- The job: close the clamp under four rotor arms at the middle of a quadcopter. The aircraft also stands on the screw heads under this part.
- Positions count from the aircraft's centre, x sideways and y fore and aft.
- The arms are 17.5 mm wide and lie on top, at 35.4° to x. Their M3 screws pass at (±15.5, ±32) and (±35.1, ±45.9).
- Four more M3 screws, at (±15.25, ±15.25), rise to the circuit boards.
- All twelve have 5.5 mm heads, which bear on the underside.
- Full thrust is 38 N at each motor. It pries the arm's inner end downward, with about 178 N at each inner screw.
- A 2.5 kg payload hangs below, in manoeuvres up to 3 g.
- Dry outdoor use; 3,000 a year.

This is a flat part with twelve plain holes, so I cut it by laser from 2.28 mm aluminium 6061-T6 and anodise it. At 3,000 a year a laser program needs no tooling.

The outline covers only what the clamp uses. Four lobes run along the arms at their full 17.5 mm width and end 8 mm beyond the outer screws. That keeps at least 8.75 mm from each arm screw's centre to the long edges. Between the lobes the plate stops at y = ±40, so it measures about 113 x 91 mm.

The holes are 3.2 mm, clear for M3, because the threads are above the arms. A 48 x 16 mm slot lightens the middle. It leaves 5.6 mm of metal beside the holes for the board screws. Edges are rounded where the lobes meet the ends. The plate has no fixing for the payload, whose cradle must bring its own.

CAD program (CadQuery, mm):

```python
"""Lower plate."""

import math
import cadquery as cq

MOTOR_X, MOTOR_Y = 163.5, 137
CORNERS = [(-1, -1), (1, -1), (1, 1), (-1, 1)]  # front right, front left, rear left, rear right
M3_CLEAR = 3.2
LOWER_T = 2.28
ARM_W = 17.5
MID_POST = (15.5, 32)
WAIST = (21, 18)
STACK = 30.5  # standard flight stack pattern, M3
LOWER_END_Y, LOWER_WINDOW = 40, (48, 16)
ARM_ANGLE = math.degrees(math.atan2(MOTOR_Y - MID_POST[1], MOTOR_X - MID_POST[0]))
ARM_SPAN = math.hypot(MOTOR_X - MID_POST[0], MOTOR_Y - MID_POST[1])
ARM_BOLT = 24 - ARM_SPAN  # places along an arm count from the motor, outward
LOBE_END = ARM_BOLT + 8


def four(x, y):
    return [(a * x, b * y) for a, b in CORNERS]


def on_arm(along, across=0):
    """A place on the rear left arm, in the frame; across counts toward the tail."""
    c, s = math.cos(math.radians(ARM_ANGLE)), math.sin(math.radians(ARM_ANGLE))
    return MOTOR_X + along * c - across * s, MOTOR_Y + along * s + across * c


def arm_edge_y(x):
    """Where a rear arm's aft edge passes x."""
    x0, y0 = on_arm(0, ARM_W / 2)
    return y0 + (x - x0) * math.tan(math.radians(ARM_ANGLE))


def outline(corners, thickness):
    """A plate through corners (x, y, radius), anticlockwise."""
    body = cq.Workplane("XY").polyline([c[:2] for c in corners]).close().extrude(thickness)
    for x, y, radius in corners:
        if radius:
            corner = cq.selectors.NearestToPointSelector((x, y, thickness / 2))
            body = body.edges("|Z").edges(corner).fillet(radius)
    return body


def both_sides(half):
    return half + [(-x, y, r) for x, y, r in reversed(half)]


MID_POSTS = four(*MID_POST)
ARM_BOLTS, STACK_POSTS = four(*on_arm(ARM_BOLT)), four(STACK / 2, STACK / 2)
REAR_LOBE = [(*WAIST, 6), (*on_arm(LOBE_END, -ARM_W / 2), 4), (*on_arm(LOBE_END, ARM_W / 2), 3)]
LOBES = [(x, -y, r) for x, y, r in reversed(REAR_LOBE)] + REAR_LOBE

end = (LOWER_END_Y - arm_edge_y(0)) / math.tan(math.radians(ARM_ANGLE))
plate = (
    outline(both_sides([(end, -LOWER_END_Y, 6)] + LOBES + [(end, LOWER_END_Y, 6)]), LOWER_T)
    .faces(">Z")
    .workplane(origin=(0, 0, 0))
    .slot2D(*LOWER_WINDOW, angle=90)
    .cutThruAll()
    .faces(">Z")
    .workplane(origin=(0, 0, 0))
    .pushPoints(MID_POSTS + ARM_BOLTS + STACK_POSTS)
    .hole(M3_CLEAR)
)

result = plate
```
